Each shelf of a delivery robot rests on two of these, one in either side pillar. Heights count down from the shelf's top, widths from the robot's middle. In each pillar stand two 20 mm square aluminium uprights, 90 mm apart between centres, with inner faces at 206 mm and 5.1 mm cross holes 32 mm down. The shelf's carrier plate has its underside 13 mm down and 4.5 mm holes at 170 mm, 80 mm apart. A plastic lining at 191 mm covers the pillar; its slot is 111 mm wide, from 6.5 to 18.5 mm down, and its screw post, for a 4.2 mm tapping screw, ends midway between the uprights, 32 mm down. If a full tray is set down at one side, a single piece carries 120 N. Food and drink get spilt here. The robots take 6,000 a year.

An angle does the job: one leg against the uprights, one tongue through the lining and under the carrier. It is laser-cut and folded from 4 mm S235, tapped, and painted against spills.

The tongue ends 161 mm from the middle, 41 mm from the upright leg's inner face. With all 120 N at its tip the bend sees 4.9 N m; a section of 108 × 4 mm has 288 mm³, so the stress is 17 MPa. The 4 mm is there for the threads: it gives M5 five turns and M4 nearly six, so no nuts have to be held inside the pillar.

108 mm of width reaches to within 1 mm of the uprights' outer edges and passes the lining's slot with 1.5 mm at each side. The upright leg goes down to 42 mm, 10 mm below its two M5 holes, which gives the screws a lever against the tongue's load: 120 × 45 / 10 = 540 N, 270 N each. A 4.5 mm hole between them holds the lining. The same piece fits left and right.

The model, in build123d:

```python
"""Shelf bracket. z = 0 is the shelf's top; the tongue reaches through the liner."""

from build123d import *

CLEAR = {2.9: 3.4, 3: 3.4, 4: 4.5, 4.2: 4.5, 5: 5.5, 6: 6.6, 10: 10.5}  # clearance holes, ISO 273
SHELF_H = 8
SHELF_SCREW_X = 170
SHELF_SCREW_Y = 40
RACK_T, BRACKET_T = 5, 4  # carrier and bracket under each shelf
PROFILE = 20
UPRIGHT_X = 216
UPRIGHT_U = 45
BRACKET_DROP, BRACKET_W, TONGUE_X = 32, 108, 161
SIDES = (-1, 1)


def through(plane, points, d, t):
    """Round holes through a flange of thickness t that lies behind the plane."""
    with BuildSketch(plane) as round_holes:
        with Locations(*points):
            Circle(d / 2)
    extrude(round_holes.sketch, amount=-t, mode=Mode.SUBTRACT)


def folded(plane, points, t, inner=None):
    """The edge of a bent sheet: one face runs through the points, the metal lies to their left, and each bend's inner radius is t unless given."""
    inner = inner or t
    line = [Vector(p) for p in points]
    left = [Vector(0, 0, 1).cross(b - a).normalized() for a, b in zip(line, line[1:])]
    other = [p + (m + n) * (t / (1 + m.dot(n))) for p, m, n in zip(line, left[:1] + left, left + left[-1:])]
    with BuildSketch(plane) as edge:
        Polygon(*line, *other[::-1], align=None)
        for k in range(1, len(line) - 1):
            turns_left = left[k - 1].cross(left[k]).Z > 0
            for corner, r in ((line[k], inner + t if turns_left else inner), (other[k], inner if turns_left else inner + t)):
                fillet(edge.vertices().sort_by_distance(corner)[0], r)
    return edge.sketch


def round_corners(part, t, r, chosen=lambda at: True):
    """Rounds the chosen corners of a blank of thickness t."""
    fillet([e for e in part.edges().filter_by(GeomType.LINE) if abs(e.length - t) < 1e-4 and chosen(e.center())], r)


INNER_X = UPRIGHT_X - PROFILE / 2

top, bottom = -SHELF_H - RACK_T, -BRACKET_DROP - 10
with BuildPart() as part:
    extrude(folded(Plane.XZ, [(INNER_X, bottom), (INNER_X, top), (TONGUE_X, top)], BRACKET_T), amount=BRACKET_W / 2, both=True)
    round_corners(part, BRACKET_T, 4, lambda at: at.X < TONGUE_X + 1 or at.Z < bottom + 1)
    through(Plane.XY.offset(top), [(SHELF_SCREW_X, s * SHELF_SCREW_Y) for s in SIDES], 4, BRACKET_T)
    through(Plane.YZ.offset(INNER_X), [(s * UPRIGHT_U, -BRACKET_DROP) for s in SIDES], 5, BRACKET_T)
    through(Plane.YZ.offset(INNER_X), [(0, -BRACKET_DROP)], CLEAR[4.2], BRACKET_T)

result = part.part
```
